- Carries one rear wheel's gearmotor and bearings on the side of a mower's sealed tub. Two per mower, 40,000 a year, the same left and right.
- Datum: z = 0 is the tub's pad, on the axle, z outward.
- Tub: bore of 56; ST4.2 screws at (±29, ±27).
- Gearmotor: face of 50 at z = 0, pilot 29.9 × 2, four M4 threads on a 43 circle at 45 degrees, 12 mm shaft. It sits inside the tub, and its heat must get out. Its screws, M4 × 12, come from outside, with bonded sealing washers, 7 × 1, under their heads.
- Shaft: two 6001 bearings (12 × 28 × 8) and a 12 × 28 × 7 seal.
- Wheel: middle plane at z = 58.5. Beyond z = 34 the room is 42 across and ends at 43.
- Load: 195 N on the wheel, bumps included; 11 N m peak torque.
- Mud, grass and hose water outside.

Heat and bearing load both speak against plastic, so this is an aluminium die casting. It has a flange, 72 × 70 × 4, on the tub and a tapered nose that reaches 39 mm out into the wheel.

The bearings start at 2.5 and 23 mm, so their middles are 20.5 apart. The wheel's 195 N puts 195 × 52 / 20.5 = 495 N on the outer one, far below what a 6001 bears at rest. Both seats are cast with stock and bored 0.02 under 28 mm for a light press. The outer seat runs on to the nose's end and takes the seal as well. Four ribs brace the nose.

A short spigot centres the flange in the tub's bore. Round it a groove 1.9 deep squeezes a 2.5 mm O-ring by a quarter. The tub's screws stand outside that ring. At 39.6 mm radius each takes 11 / (4 × 0.0396) = 69 N from the peak torque. The gearmotor's screws pass through the flange inside the ring, so there their sealing washers keep the water out.

The model, in CadQuery:

```python
"""Drive housing. Die casting that carries a gearmotor and the wheel's two bearings, and leads the motor's heat out; z runs outward from the tub's pad."""

import math
import cadquery as cq

SIDES = (1, -1)
CLEAR_4 = 4.6
DRIVE_BORE = 56
DRIVE_NOSE = 39
DRIVE_SCREWS, DRIVE_BEARINGS, GEARBOX_PCD = [(a * 29, b * 27) for a in SIDES for b in SIDES], (2.5, 23), 43
METAL_PRESS = 0.02


def tan(degrees):
    return math.tan(math.radians(degrees))


def turned(corners):
    """The body of revolution of a half section (r, z)."""
    return cq.Workplane("XZ").polyline(corners).close().revolve(360, (0, 0, 0), (0, 1, 0))


r, (inner, outer), bore = DRIVE_BORE / 2, DRIVE_BEARINGS, 28 - METAL_PRESS

# flange, spigot and nose
flange = cq.Sketch().rect(72, 70).vertices().fillet(9)
housing = cq.Workplane("XY").placeSketch(flange).extrude(4, taper=3)
housing = housing.union(turned([(25.2, 0), (25.55, -4), (r - 0.7, -4), (r - 0.3, -3), (r - 0.05, 0)]))
housing = housing.union(cq.Workplane("XY", origin=(0, 0, 4)).circle(34.4 / 2).extrude(DRIVE_NOSE - 4, taper=1.2))
housing = (
    housing.edges("%CIRCLE")
    .filter(lambda e: abs(e.radius() - 17.2) < 0.01)
    .fillet(0.8)
)

# ribs
rib = (
    cq.Workplane("XY", origin=(24.5, 0, 3.5))
    .rect(17, 3.8)
    .workplane(offset=24.5)
    .center(15.2 - 24.5, 0)
    .rect(2, 1.8)
    .loft(ruled=True)
)
for k in range(4):
    housing = housing.union(rib.rotate((0, 0, 0), (0, 0, 1), 90 * k))

# groove of the O-ring 56 x 2.5
groove = (
    cq.Sketch()
    .polygon([(r - 0.05, 0), (r + 3.55, 0), (r + 3.3, 1.9), (r + 0.15, 1.9), (r - 0.05, 0)])
    .vertices(">Y")
    .fillet(0.8)
)
housing = housing.cut(cq.Workplane("XZ").placeSketch(groove).revolve(360, (0, 0, 0), (0, 1, 0)))

housing = housing.cut(turned([
    (0, 0),
    (30.5 / 2, 0),  # the gearbox's pilot
    (30.5 / 2 - inner * tan(6), inner),
    (bore / 2 + 0.5, inner),  # bearings 6001, and the shaft seal 12 x 28 x 7
    (bore / 2, inner + 0.5),
    (bore / 2, inner + 8),
    (26.2 / 2 - tan(3), inner + 8),
    (26.2 / 2 - (outer - inner - 7) * tan(3), outer),
    (bore / 2, outer),
    (bore / 2, DRIVE_NOSE - 0.5),
    (bore / 2 + 0.5, DRIVE_NOSE),
    (0, DRIVE_NOSE),
]))

# screw holes of the gearbox and of the housing
holes = cq.Workplane("XY", origin=(0, 0, -0.1))
housing = housing.cut(holes.polarArray(GEARBOX_PCD / 2, 45, 360, 4).circle(5 / 2).extrude(4.6, taper=5))
housing = housing.cut(holes.pushPoints(DRIVE_SCREWS).circle((CLEAR_4 + 0.7) / 2).extrude(4.2, taper=5))

result = housing
```
